This panel closes the hollow starboard wing of a 5.5 kg unmanned aircraft from below and forms the engine nacelle's belly. Datum: x aft of the nose, y from the centreline, z up, in mm.

- Wing recess, 0.1 outside this outline, x/y: 253.5/124, 512/124, 501/344, 493/455, 451/455, 436/955, 353/955, 329/940, 301/900, 285/860, 269/780, 257.5/465, 253.5/344; front edge at 258 for y 210–304, back at 253.5 by y 198 and 316.
- Underside: z 132 to y 344, 145 at y 780, 156 at y 940. Nacelle belly: z 121, about 94 wide, centred on y 257, ending at x 420.
- Joiners slide in above: Ø12 at x 305, z 147, to y 350, through 4 mm thick ties at y 130 and 346; Ø10 at x 446, z 142.5, to y 300.
- Motor controller, 68 × 25 × 10: centre x 278, y 257, top z 135.5; reached and cooled from below.
- Its cover: x 217–346, 63 wide, 1 thick; two Ø5.6 screw anchors, 9 long with a flange Ø8 × 1.2, at x 336, y 257 ± 25.5.
- Servo cover, 70 spanwise × 48: centre x 365, y 506.5.
- Air load 330 Pa; 3,000 a year.

The panel carries little more than air load, so it can be a light skin. I mould it in bead foam, fused by steam, which also forms the nacelle's curve in the same piece.

The skin is 3.2 mm thick and follows the wing's underside. The nacelle's belly would be a solid lump, so it is hollowed beside and behind the controller, leaving about 4.4 mm outside.

Two ridges stand on the inner face under the joiners, 12 and 10 mm wide. Each stops 0.1 mm below its tube and guides it in when the wing is pushed on. The wider one ends 2 mm short of the ties.

The controller's bay is open below. A 3.4 mm bridge crosses its roof from x 275 to 338 with its underside at z 135.5, and the controller hangs from that. With the cover on, 13.5 mm of height remains for a 10 mm controller, so air can pass.

The servo opening is 0.2 mm larger all round than its cover. The edge is 0.1 mm inside the recess for glue.

CAD program (CadQuery, mm):

```python
"""Right cover panel."""

import math
import cadquery as cq

GLUE, FIT = 0.1, 0.2  # bond line round what is set in foam; play of what slides or turns in a moulding
EDGE = 3.4  # thickness of the trailing edges, left blunt so that foam fills them
SKIN, SHELL = 3.2, 3.4
NACELLE = (
    (190, 32, 138, 200, 2.3, 2.6, 165), (196, 36, 131, 202, 2.3, 3, 158), (210, 40, 124, 205, 2.4, 4, 148),
    (235, 44, 121, 206, 2.4, 5, 143), (270, 47, 121, 203, 2.1, 5, 143), (310, 46, 121, 193, 2, 5, 143),
    (350, 43, 121, 180, 2, 5, 143), (385, 39, 123, 165, 2, 4.5, 143), (405, 33, 128, 156, 2, 4, 143),
    (420, 24, 135, 151, 2, 3, 143))
WING = (
    (103, 244, 533, 132, 34), (176, 244, 533, 132, 34), (344, 244, 521, 132, 33), (465, 248, 513, 135.5, 31.5),
    (780, 260, 483, 145, 28), (826, 267, 479, 146.5, 27), (860, 275, 476, 148, 26), (900, 291, 473, 151, 24),
    (940, 319, 471, 156, 20), (960, 346, 471, 161, 16), (975, 384, 470, 166, 11), (980, 422, 467, 170, 7))
ROOT_Y = WING[0][0]
RIB_WIDTH = 21
MAIN_TUBE, REAR_TUBE = (305, 147), (446, 142.5)  # x, z
JOINERS = ((MAIN_TUBE, 12, 700), (REAR_TUBE, 10, 600))  # place, diameter, length
TIE_Y = (130, 346)
TIE = (37.5, 22.8, 4)
PANEL_Y = ROOT_Y + RIB_WIDTH
PANEL = ((253.5, PANEL_Y), (512, PANEL_Y), (501, 344), (493, 455), (451, 455), (436, 955), (353, 955), (329, 940), (301, 900), (285, 860), (269, 780),
         (257.5, 465), (253.5, 344), (253.5, 316), (258, 304), (258, 210), (253.5, 198))  # the cover panel is most of the lower skin
NACELLE_Y, NACELLE_BLEND = 257, 8
ESC_ROOF = 135.5
ESC_BRIDGE = (275, 338)
ESC_BAY = ((232, 340), 18)  # ends and half width
BELLY_POCKETS = ((262, 295), (315, 328))  # either side of the joiner's ridge
VENT_X, VENT_HALF, VENT_BELLY, VENT_THICK = (217, 346), 31.5, 121, 1
VENT_SCREWS = ((336, -25.5), (336, 25.5))
STUD_D, STUD_LENGTH, STUD_FLANGE = 5.6, 9, (8, 1.2)
HORN_Z = (2.6, 5)
BALL_SEAT = 2.6
BLADE_THICK = 3
LID = (70, 48, 1.2)
TRAY_SERVO = (11, 7.75, 11.7)
SERVO_X = 365
DIHEDRAL = 1.7
AILERON_HORN = (477, 521)


def block(x, y, z):
    """A box between three pairs of limits."""
    return (cq.Workplane("XY")
            .box(x[1] - x[0], y[1] - y[0], z[1] - z[0], centered=False)
            .translate((x[0], y[0], z[0])))


def about(half, middle=0):
    return (middle - half, middle + half)


def even(rows, count):
    """Rows at even steps, on curves that pass through the given ones and never overshoot them."""
    steps = [math.hypot(b[0] - a[0], max(abs(v - u) for u, v in zip(a[1:4], b[1:4]))) for a, b in zip(rows, rows[1:])]
    rates = [[(v - u) / h for u, v in zip(a, b)] for a, b, h in zip(rows, rows[1:], steps)]
    slopes = [rates[0], *([2 * p * q / (p + q) if p * q > 0 else 0 for p, q in zip(a, b)] for a, b in zip(rates, rates[1:])), rates[-1]]
    out = []
    for i in range(count):
        s, k = i * sum(steps) / (count - 1), 0
        while k < len(steps) - 1 and s > steps[k]:
            s, k = s - steps[k], k + 1
        t, h = s / steps[k], steps[k]
        out.append([(1 + 2 * t) * (1 - t) ** 2 * a + t * (1 - t) ** 2 * h * p + t * t * (3 - 2 * t) * b + t * t * (t - 1) * h * q
                    for a, b, p, q in zip(rows[k], rows[k + 1], slopes[k], slopes[k + 1])])
    return out


def row_at(rows, station):
    fine = even(rows, 400)
    k = next(i for i, row in enumerate(fine) if row[0] > station)
    share = (station - fine[k - 1][0]) / (fine[k][0] - fine[k - 1][0])
    return [a + (b - a) * share for a, b in zip(fine[k - 1], fine[k])]


def shrunk(rows, wall):
    """The rows of the hollow inside an oval skin."""
    return tuple((x, half - wall, low + wall, high - wall, *shape) for x, half, low, high, *shape in rows)


def oval(x, half, low, high, above, below, mid):
    """A superelliptic section across X."""
    edges, turns = [], [k * math.pi / 400 for k in range(401)]
    for rise, power in ((high - mid, above), (low - mid, below)):
        fine = [cq.Vector(x, half * math.copysign(abs(math.cos(t)) ** (2 / power), math.cos(t)),
                          mid + rise * round(math.sin(t), 12) ** (2 / power)) for t in turns]
        run = [0]
        for a, b in zip(fine, fine[1:]):
            run.append(run[-1] + (b - a).Length)
        points = [fine[0]]
        for k in range(1, 11):
            s = run[-1] * k / 11
            i = sum(r <= s for r in run) - 1
            points.append(fine[i] + (fine[i + 1] - fine[i]) * ((s - run[i]) / (run[i + 1] - run[i])))
        points.append(fine[-1])
        ways = [cq.Vector(0, 0, way * rise).normalized() * (run[-1] / 11) for way in (1, -1)]
        edges.append(cq.Edge.makeSpline(points, tangents=ways, parameters=list(range(12)), scale=False))
    return cq.Wire.assembleEdges(edges)


def oval_body(rows, count):
    body = cq.Solid.makeLoft([oval(*row) for row in even(rows, count)])
    return cq.Workplane(obj=body).translate((0, NACELLE_Y, 0))


def clark(u, thick, edge):
    """Height of the flat-bottomed wing section at u squared of the chord; u is negative on the underside."""
    if u < 0:
        return thick * 0.298 * max(1 + u / 0.548, 0) ** 2.5
    return thick * (1 - u * u) * (0.298 + u * (2.16 - 0.68 * (1 - u) ** 2.5)) + edge * u ** 6


FOIL_STEPS = (-1, -0.87, -0.73, -0.59, -0.46, -0.34, -0.23, -0.14, -0.065, 0, 0.065, 0.14, 0.23, 0.34, 0.46, 0.59, 0.73, 0.87, 1)


def foil_wire(y, lead, trail, base, thick):
    """The closed wing section at a span station."""
    spots = [cq.Vector(lead + (trail - lead) * u * u, y, base + clark(u, thick, EDGE)) for u in FOIL_STEPS]
    return cq.Wire.assembleEdges([cq.Edge.makeSpline(spots, parameters=list(FOIL_STEPS)), cq.Edge.makeLine(spots[-1], spots[0])])


def foil_body(rows, count):
    return cq.Workplane(obj=cq.Solid.makeLoft([foil_wire(*row) for row in even(rows, count)]))


BALL_SIDE = BLADE_THICK / 2 + BALL_SEAT
BAY_Y = AILERON_HORN[1] + BALL_SIDE - TRAY_SERVO[0] - HORN_Z[1] - BALL_SEAT
BAY = (SERVO_X, BAY_Y, row_at(WING, BAY_Y)[3])


def controller_bay(roof):
    return (block(ESC_BAY[0], about(ESC_BAY[1], NACELLE_Y), (100, roof))
            .edges("|Z").fillet(5))


def vent_recess():
    """Seat of the controller's cover in the belly, with the holes for its studs."""
    seat = VENT_BELLY + VENT_THICK
    recess = (block((VENT_X[0] - 0.2, VENT_X[1] + 0.2), about(VENT_HALF + 0.2, NACELLE_Y), (seat - 20, seat))
              .edges("|Z and >X").fillet(12 + 0.2))
    plane = cq.Plane(origin=(0, NACELLE_Y, seat - 1))
    studs = cq.Workplane(plane).pushPoints(VENT_SCREWS).circle((STUD_D + GLUE) / 2).extrude(1 + STUD_LENGTH + 0.3)
    flanges = cq.Workplane(plane).pushPoints(VENT_SCREWS).circle(STUD_FLANGE[0] / 2 + GLUE).extrude(1 + STUD_FLANGE[1])
    return recess.union(studs).union(flanges)


def belly_hollows():
    """Either side of the controller's bay; and behind it, open to it, where the slack of its leads lies."""
    end, half = ESC_BAY[0][1], ESC_BAY[1]
    inside = oval_body(shrunk(NACELLE[2:9], SHELL + 1), 14)
    hollows = [inside.intersect(block((end + 10, 398), about(60, NACELLE_Y), (100, 140))),
               block((ESC_BRIDGE[1], end + 11), about(13, NACELLE_Y), (126.5, 140))]
    for x in BELLY_POCKETS:
        for way in (-1, 1):
            hollows.append(inside.intersect(block(x, about(15, NACELLE_Y + way * (half + 19)), (126, 140))))
    return hollows


def panel_room(wing):
    """The cover panel's share of the wing: the lower skin, with the nacelle's belly."""
    level = [(y, base + 9) for y, _, _, base, _ in WING[2:10]]
    below = (cq.Workplane("YZ", origin=(250, 0, 0))
             .polyline([(PANEL_Y, level[0][1]), *level, (level[-1][0], 100), (PANEL_Y, 100)]).close()
             .extrude(270))
    share = cq.Workplane("XY", origin=(0, 0, 90)).polyline(PANEL).close().extrude(90)
    return below.intersect(share).cut(wing.translate((0, 0, SKIN)))


def make_right_cover_panel():
    wing = foil_body(WING, 40)

    # Wing and nacelle as one, blended where they meet
    foam = (wing.union(oval_body(NACELLE, 20))
            .edges(cq.selectors.BoxSelector((225, 190, 100), (430, 325, 215), boundingbox=True))
            .fillet(NACELLE_BLEND))

    lid_opening = (cq.Workplane("XY")
                   .box(LID[1] + 2 * FIT, LID[0] + 2 * FIT, 13, centered=(True, True, False))
                   .edges("|Z").fillet(5)
                   .translate((0, 0, -5))
                   .rotate((0, 0, 0), (1, 0, 0), DIHEDRAL)
                   .translate(BAY))

    panel = (foam.intersect(panel_room(wing))
             .cut(vent_recess())
             .cut(controller_bay(150))
             .cut(lid_opening))

    spans = ((TIE_Y[0] + TIE[2], TIE_Y[1] - TIE[2]), (PANEL_Y, JOINERS[1][2] / 2))
    for ((x, z), d, _), span in zip(JOINERS, spans):  # ridges guide the joiners in
        panel = panel.union(block(about(d / 2, x), span, (WING[0][3] + 2, z - d / 2 - FIT / 2)))
    panel = panel.union(block(ESC_BRIDGE, about(ESC_BAY[1] + 4, NACELLE_Y), about(SHELL, ESC_ROOF)))  # the controller hangs under this
    panel = panel.cut(controller_bay(ESC_ROOF))
    for hollow in belly_hollows():
        panel = panel.cut(hollow)
    return panel


result = make_right_cover_panel()
```
